Sample wells are formed in the top of a gel while it sets between two glass plates 1.05 mm apart. The tool that forms them needs designing, 2,000 a year. The inner plate is 4 mm thick with a notch 316 mm wide; take the notch's bottom edge as zero. The outer plate rises to 12 mm and a lid closes at 13 mm. Behind the inner plate is a 6 mm panel, open across 304 mm down to −2 mm, and behind that an open trough. At least 98 wells must match a pipette with tips 9 mm apart, and each must hold 10 µl. The tool is pulled straight up by wet fingers against perhaps 5 N of suction, without tearing the walls between wells.

Every third well should meet a tip, so the pitch is 3 mm: 102 teeth, each 2 mm wide, leave gel walls of 1 mm. A tooth 1 mm thick and 8 mm long makes a well of 2 × 1 × 8 = 16 µl. The blade has 0.05 mm of play between the plates.

So many equal teeth suit injection moulding. Polycarbonate is clear, and tough enough for such thin teeth.

An 11 mm bar above the blade is thickened by 2 mm towards the inner plate. It lies on the notch's edge and so sets the wells' depth. It also stays below the lid. That leaves little to grip, so two ears, 220 mm apart and 22 mm long, reach over the panel to the trough. Pulling on both lifts the comb straight. Bar and ears are drafted and there are no undercuts.

CAD program (CadQuery, mm):

```python
"""Comb. Its bar lies on the edge of the notch, and so sets the depth of the wells; two ears over the trough lift it."""

import cadquery as cq

DRAFT = 0.6
CORNER = (True, False)
WELLS, WELL_PITCH, WELL_W, WELL_H = 102, 3, 2, 8  # every third well meets a pipette tip at 9 mm
COMB_L, COMB_T, COMB_BAR, COMB_GRIP, COMB_NECK = 308, 1, 11, 2, 2
EAR_X, EAR_T, EAR_L = 110, 2, 22


def comb_blade():
    """The teeth hang from a neck under y = 0, where the bar begins."""
    blade = (
        cq.Workplane("XY", origin=(0, -COMB_NECK, 0))
        .rect(COMB_L, COMB_NECK + COMB_BAR, centered=CORNER)
        .extrude(COMB_T)
    )
    teeth = (
        cq.Workplane("XY", origin=(0, -COMB_NECK - WELL_H, 0))
        .rarray(WELL_PITCH, 1, WELLS, 1)
        .rect(WELL_W, WELL_H, centered=CORNER)
        .extrude(COMB_T)
    )
    return blade.union(teeth)


grip = cq.Workplane("XY").rect(COMB_L, COMB_BAR, centered=CORNER).extrude(-COMB_GRIP, taper=2)
ears = (
    cq.Workplane("XY", origin=(0, COMB_BAR / 2, 0))
    .rarray(2 * EAR_X, 1, 2, 1)
    .rect(EAR_T, COMB_BAR - 1)
    .extrude(-EAR_L, taper=DRAFT)
)
comb = comb_blade().union(grip).union(ears)

result = comb
```
